- Closes the rod end of a small air cylinder, 7 bar; 1,000 a year.
- Depths from the body's end face: the bore is 15 mm to 5.5, then narrows by a cone of 20 degrees a side to 14.5, which runs to 13.3. A retaining ring's inner face is at 4.5.
- A 2.5 mm air hole opens into the 14.5 mm part, centred at 11.5, and must stay open.
- A 5.95 mm rod slides through. It leans slightly under load and must not rub.
- Seals to house: an O-ring 12.5 x 1 outside, and a snap-in rod seal 6 x 10 x 4 with an 11 mm bead, changed from outside.
- At full stroke a 10 mm bumper on the piston strikes the cap, with up to about 1.3 kN.
- The cap may reach 11.5 deep.

Air pushes the cap outward with 0.7 MPa x 137 mm² = 96 N, and a hard stop with 1.3 kN. Both go into the retaining ring, which is its only fastening. Nothing would stop it sliding inward, so I give it a cone that matches the bore's. It floats a few tenths of a millimetre off that cone when the air holds it on the ring.

It is 7 mm long. The last 1.5 mm is a 10.5 mm nose that meets the bumper, and air from the feed flows round it.

The O-ring groove leaves 0.8 mm for a 1 mm cord, a squeeze of one fifth. The rod seal snaps into an open recess in the outer face. The rod's way is 6.4 mm, about 0.22 mm clear a side.

Phosphor bronze is kind to the rod if it ever touches. Outside, groove and way are turned in one chucking, so they are concentric; the seal recess comes in a second.

The part in FreeCAD (millimetres):

```python
"""Cylinder cap."""

import math
import FreeCAD as App
import Part
from FreeCAD import Vector

LEAD_IN = 0.3
SMALL_LEAD_IN = 0.2
MOUTH_D, MOUTH_DEPTH = 15, 5.5  # wider than the cap seal, which passes the ring groove unsqueezed
LAND_D = 14.5
SEAL_LEAD = 20  # degrees a side, of the cone from mouth to land
CAP_DEPTH, CAP_LENGTH, CAP_PLAY = 4.5, 7, 0.1
CAP_NOSE_D, CAP_NOSE = 10.5, 1.5  # meets the bumper; the air from the feed flows round it
CAP_FLOAT = 0.2  # from the flange's edge to the start of the bore's cone, while the air holds the cap on its ring; with the play, the cap can slide in 0.34
CAP_GROOVE_AT, CAP_GROOVE_D, CAP_GROOVE_WIDTH = 2.7, 12.9, 1.3  # squeezes the O-ring by a fifth
GLAND_D = 6.4
ROD_SEAL_D, ROD_SEAL_LENGTH = 10, 4  # the open recess of the combined seal and wiper
BEAD_AT, BEAD_D, BEAD_WIDTH = 1, 11, 0.9  # the groove that its bead snaps into
MOUTH_CONE = (MOUTH_D - LAND_D) / 2 / math.tan(math.radians(SEAL_LEAD))
CAP_FLANGE = MOUTH_DEPTH - CAP_DEPTH - CAP_FLOAT

# The retaining ring bears on z = 0; the cone under the flange keeps the cap from sliding into the bore
flange, land, nose, shoulder = (MOUTH_D - CAP_PLAY) / 2, (LAND_D - CAP_PLAY) / 2, CAP_NOSE_D / 2, CAP_LENGTH - CAP_NOSE
groove, gland, rod_seal, bead = CAP_GROOVE_D / 2, GLAND_D / 2, ROD_SEAL_D / 2, BEAD_D / 2
outline = [
    (flange, 0),
    (flange, CAP_FLANGE),
    (land, CAP_FLANGE + MOUTH_CONE),
    (land, CAP_GROOVE_AT),
    (groove, CAP_GROOVE_AT),
    (groove, CAP_GROOVE_AT + CAP_GROOVE_WIDTH),
    (land, CAP_GROOVE_AT + CAP_GROOVE_WIDTH),
    (land, shoulder - LEAD_IN),
    (land - LEAD_IN, shoulder),
    (nose, shoulder),
    (nose, CAP_LENGTH - SMALL_LEAD_IN),
    (nose - SMALL_LEAD_IN, CAP_LENGTH),
]
# Recess of the rod seal with the groove for its bead, and the way for the rod
outline += [
    (gland + SMALL_LEAD_IN, CAP_LENGTH),
    (gland, CAP_LENGTH - SMALL_LEAD_IN),
    (gland, ROD_SEAL_LENGTH),
    (rod_seal, ROD_SEAL_LENGTH),
    (rod_seal, BEAD_AT + BEAD_WIDTH),
    (bead, BEAD_AT + BEAD_WIDTH),
    (bead, BEAD_AT),
    (rod_seal, BEAD_AT),
    (rod_seal, LEAD_IN),
    (rod_seal + LEAD_IN, 0),
]
profile = Part.Face(Part.makePolygon([Vector(x, 0, z) for x, z in outline + outline[:1]]))
cap = profile.revolve(Vector(0, 0, 0), Vector(0, 0, 1), 360)

result = cap
Part.show(result)
```
